This finger-turned lock squeezes a slit acetal collet onto a pipette's 8 mm volume screw, so that the setting resists 60 N mm at a friction of 0.2; 60° must open or close it, with up to 250 N mm. Heights count from the collet's base: its cone narrows from 11.1 mm to 9.5 mm across at 3 mm; the acetal frame has a two-start M14 thread of 3 mm lead from 8 to 17 mm, and a 12.2 mm bore below it; the screw's 8.8 mm head reaches 19 mm and, with the lock open, must stop 0.75 mm higher, yet a 5 mm key must pass to it. A trigger nose 5 mm wide always reaches in at 23.6 to 27 mm, the plunger button's 11.7 mm stem comes down to 21.7 mm and its 20 mm rim to 36.7 mm, and the handle's 20.9 mm bore ends at 30.2 mm; yearly need is 20,000.

Holding 60 N mm on a 4 mm radius takes 60 / (0.2 × 4) = 75 N of squeeze. A 15° cone inside the lock's lower end matches the collet, and 60° of the 3 mm lead brings it down 0.5 mm. I estimate 110 N at full finger torque, to be tested. The end stands 0.7 mm off the collet's base, so the cone always tightens first.

A slot for the trigger's nose stops the opening turn and leaves 30° past tight, for wear. An inner lip with a 6.4 mm hole stops the screw's head but passes the key.

The two wings start 10.8 mm from the axis, outside the button's rim, because the open lock lifts their tops past its lowest position.

The lock is moulded in nylon, which turns well on the acetal frame and collet. Two mould halves form thread, wings and slot; cores from both ends form the bore.

The model, in build123d:

```python
"""Volume lock, drawn closed. Z is its axis, and the collet's base is at Z = 67 (SOCKET_Z)."""

from math import radians, tan
from build123d import *

PITCH = 0.75
TURNS = 20
STROKE = PITCH * TURNS
NUT_Z = 41
SCREW_L = 45
HEAD_D = 8.8
HEAD_H = 1
SCREW_TOP = NUT_Z + SCREW_L
SOCKET_Z = 67
LOCK_THREAD = 14
LOCK_TURN = 60
COLLET_R = 4.75
COLLET_SLOPE = tan(radians(15))
LOCK_ROOM = 0.7
COLLET_H = SCREW_TOP - HEAD_H - STROKE - SOCKET_Z
LOCK_TOP, LOCK_R, WING_R = 101, 10.1, 14.2
NOSE_W = 5


def turned(*profile, mode=Mode.ADD, start=0, arc=360):
    """Revolves an outline of (radius, z) about Z."""
    with BuildSketch(Plane.XZ.rotated((0, 0, start))) as outline:
        Polygon(*profile, align=None)
    return revolve(outline.sketch, Axis.Z, arc, mode=mode)


def collet_r(height):
    return COLLET_R + (COLLET_H - height) * COLLET_SLOPE


lip, r, end, throat = SCREW_TOP + 0.25, LOCK_THREAD / 2, SOCKET_Z + LOCK_ROOM, COLLET_H + 0.3
with BuildPart() as lock:
    turned((collet_r(LOCK_ROOM), end), (6, end), (6, 75.5), (r, 76.4), (r, 85.5), (8.3, 86.3), (8.3, 95.3), (LOCK_R, 95.3), (LOCK_R, LOCK_TOP - 0.6), (LOCK_R - 0.6, LOCK_TOP),
           (7.3, LOCK_TOP), (6.8, LOCK_TOP - 0.5), (6.65, lip + 1.4), (3.2, lip + 1.4), (3.2, lip), (HEAD_D / 2 + 0.12, lip), (collet_r(throat), SOCKET_Z + throat))  # it ends on the collet's cone
    with BuildPart() as wings:
        with Locations((0, WING_R - 1.7, LOCK_TOP - 0.2), (0, 1.7 - WING_R, LOCK_TOP - 0.2)):
            Box(3.4, 3.4, 5.6)
        fillet(wings.edges(), 0.7)
        with Locations((0, LOCK_R, LOCK_TOP - 1.6), (0, -LOCK_R, LOCK_TOP - 1.6)):
            Box(2.8, 3, 2.4)
    with BuildSketch(Plane.XY.offset(89.6)):  # slot for the trigger's nose, with 30 degrees to spare past tight
        with PolarLocations(7, 4, 180 - LOCK_TURN, LOCK_TURN + 30, endpoint=True):
            Rectangle(8, NOSE_W + 0.04)
    extrude(amount=5, mode=Mode.SUBTRACT)

result = lock.part
```
